Near the bottom of its stroke, a forklift's carriage must trip two sensors: first one for slow running, then the limit. Both sit on the left mast upright.

- Datum: the upright's outer edge and the ground. The upright's front face is 53 mm wide.
- It has two M5 threads, 7 mm in from that edge, at heights of 96 and 141 mm.
- The sensors have M12 x 1 threaded bodies, each clamped by two nuts 17 mm across flats. They point rearward, 74 mm from the edge, at the same two heights.
- Mast and carriage are welded, so each sensor must set up or down by 6 mm.
- Sensors weigh 30 g each.
- Two sensors a truck, 120 trucks a year.

The sensors' line lies 21 mm beyond the upright's inner edge, so a flat plate screwed to the front face and reaching past it is enough. It is 4 mm S235, 89 x 83 mm, laser-cut with no bend.

Each sensor gets an upright slot, 12.5 mm wide and 24.5 mm long, which gives the 6 mm of setting each way. Slots in the plate let each sensor move alone; slotted screw holes would move both together. The slots leave 20.5 mm of plate between them and nearly 7 mm at each end.

The rear nuts need room beside the upright. A 17 mm nut is just under 10 mm from centre to corner, so about 11 mm remains. The screw holes are plain 5.5 mm, level with the slots, since all the setting is done at the sensors.

The part in OpenSCAD (millimetres):

```openscad
/*
Switch plate.

x runs across from the truck's middle, with the upright's outer edge at -369; y is the height above the ground; z = 0 lies on the upright's front face.
*/

$fn = 96;

MAST_HALF = 369;
CLIP_X = 362;
LOWEST = 70;
OVERRUN = 20;
LIMIT_PAST = OVERRUN / 2;  // a limit sensor trips 7 to 13 past each end of the stroke,
SLOW_DOWN = 45;  // and one that far before it gives creep speed
SENSOR_SLOT = 12.5;  // each is clamped in a slot by two nuts,
SENSOR_SET = 6;  // and set up or down by that much to the welded mast and carriage
SENSOR_SLOT_END = SENSOR_SET + 13;  // from a slot's middle to its plate's end
SWITCH_X = -295;  // both sensors see the front edge of the carriage's left side plate
SWITCH_PLATE_T = 4;
BAR_LOW = 36;
SWITCH_Z = [for (before = [0, SLOW_DOWN]) LOWEST + BAR_LOW - LIMIT_PAST + before];
CLEAR_M5 = 5.5;


module oblong(u0, u1, v0, v1, radius) {
    offset(r = radius) offset(delta = -radius)
        translate([u0, v0]) square([u1 - u0, v1 - v0]);
}


module sensor_slot() {
    hull()
        for (v = [-SENSOR_SET, SENSOR_SET])
            translate([0, v]) circle(d = SENSOR_SLOT);
}


linear_extrude(SWITCH_PLATE_T)
    difference() {
        oblong(-MAST_HALF, SWITCH_X + 15, SWITCH_Z[0] - SENSOR_SLOT_END, SWITCH_Z[1] + SENSOR_SLOT_END, 5);
        for (z = SWITCH_Z) {
            translate([SWITCH_X, z]) sensor_slot();
            translate([-CLIP_X, z]) circle(d = CLEAR_M5);
        }
    }
```
